This part is the visible front face of a freezer's inner door, with two such doors per machine and so 4,000 pieces a year.

All positions are from the door's centre, seen from the front. A plastic frame surrounds the face. Its lips lie in front of the part and leave an opening 458 × 552 mm high; behind them the frame's walls are 486 × 580 mm apart. Foam is poured behind the part, presses it against the lips and bonds to it.

A moulded finger pocket sits in the face near the left edge. Its bowl passes through the part from 228.5 to 176 mm left of centre, and from 36 to 128 mm above it. The pocket's flat rim lies on the part's front and reaches 167 mm left of centre, and from 26 to 138 mm above it.

Pulling a frosted door open takes up to 12 N. The face gets cold, collects frost, and is wiped with 70% ethanol.

Foam gives this face its stiffness, so the sheet can be thin and flat. I use 0.6 mm galvanised steel, cut by laser and powder coated. It weighs about 0.466 × 0.56 × 0.6 × 7.85 = 1.2 kg. The zinc and the paint protect it from melting frost.

At 466 × 560 mm it reaches 4 mm behind the frame's lips on every side. The lips hide the cut edges and hold the sheet while the foam rises, so no edge needs folding. It also stops 10 mm short of the frame's walls, which leaves room to place it.

The window for the pocket is 54 × 94 mm, which clears the bowl by 0.5 to 1 mm. The pocket's rim covers the gap by 8 mm at the right and 9 mm above and below. On the left the window runs right up to the frame's lip, and the 4 mm strip of sheet that remains there lies behind the lip.

CAD program (build123d, mm):

```python
"""Inner front skin."""

from build123d import *

INNER_W = 490
INNER_H = 584
INNER_SKIN = 0.6
POCKET, POCKET_AT = (62, 112, 16), (-198, 82)
CUT, LOW = Mode.SUBTRACT, (Align.CENTER, Align.CENTER, Align.MIN)


def holes(places, d):
    with Locations(*places):
        Hole(d / 2)


def plate(w, d, t, r=0, bores=(), bore=0):
    with BuildPart() as flat:
        with BuildSketch():
            RectangleRounded(w, d, r) if r else Rectangle(w, d)
        extrude(amount=t)
        if bores:
            holes(bores, bore)
    return flat.part


def rooms(places, w, d, t):
    with Locations(*places):
        Box(w, d, t, align=LOW, mode=CUT)


def make_inner_back_skin():
    return plate(INNER_W - 24, INNER_H - 24, INNER_SKIN)


with BuildPart() as skin:
    add(make_inner_back_skin())
    rooms([(POCKET_AT[0] - 4, POCKET_AT[1])], POCKET[0] - 8, POCKET[1] - 18, INNER_SKIN)

result = skin.part
```
